The robot's lift motor hangs on a flat steel plate above a casting. The casting's tall posts all end at one height, because it stands on them while its underside is machined, and that is too low for this motor. Fill the gap.

Datum: the posts' top faces. There are three posts, 18 mm in diameter, each with an M5 thread in its centre. The plate's underside has to lie at 18 mm. Above two posts the plate has slots 5.5 mm wide; above the third it has an opening of 14.3 x 11.3 mm for a tensioning cam, and must be supported round it. Turning the cam shifts the plate by up to 1.5 mm either way, square to the opening's length.

Each screw clamps with 5.5 kN, and friction alone holds the plate against about 200 N of working belt pull. The arm swings fast, so grams count. Three per robot, 1200 a year.

A plain sleeve does it: 18 mm outside, 5.5 mm bore, 18 mm long. The outside equals the post, so nothing overhangs, and it is wide enough to carry the plate round the 14.3 mm cam opening, with 1.85 mm left at its narrowest while the cam is in its middle position, and 1.2 mm when it has shifted the plate by the full 1.5 mm.

The clamping force goes straight down the wall. Its area is π / 4 x (18² - 5.5²) = 231 mm², so 5.5 kN presses with 24 MPa. Above the cam opening the contact is smaller but still about 120 mm², or 46 MPa. Aluminium 6061 takes both, and a sleeve weighs 11 g where steel would weigh 33.

It is turned from 18 mm bar and parted off. Turning gives square ends and equal lengths, which matter because three sleeves together set the motor upright to its belt.

CAD program (CadQuery, mm):

```python
"""Motor spacer."""

import cadquery as cq

CLEAR = {3: 3.4, 4: 4.5, 5: 5.5, 6: 6.6, 8: 9}
SKIRT_H = 79
COVER_WALL = 3
LIFT_BELT = (24, 36, 160, 81.5, 15)
PULLEY_L = 24
PULLEY_FLANGE = 1.5
PULLEY_PLAY = 1
PULLEY_GAP = 3.5
MOTOR_PLATE_T = 5
POST_R = 9


def pulley_band(belt):
    """A small pulley's length over its flanges."""
    return belt[4] + 2 * (PULLEY_PLAY + PULLEY_FLANGE)


def motor_z(belt):
    """The face of the motor that hangs over a belt."""
    return belt[3] - pulley_band(belt) / 2 + PULLEY_L + PULLEY_GAP


POST_Z = SKIRT_H - COVER_WALL  # the casting's tall posts are level: it stands on them while its underside is machined
MOTOR_SPACER = (2 * POST_R, CLEAR[5], motor_z(LIFT_BELT) - MOTOR_PLATE_T - POST_Z)


def make_ring(outside, bore, height):
    return cq.Workplane("XY").circle(outside / 2).circle(bore / 2).extrude(height)


result = make_ring(*MOTOR_SPACER)
```
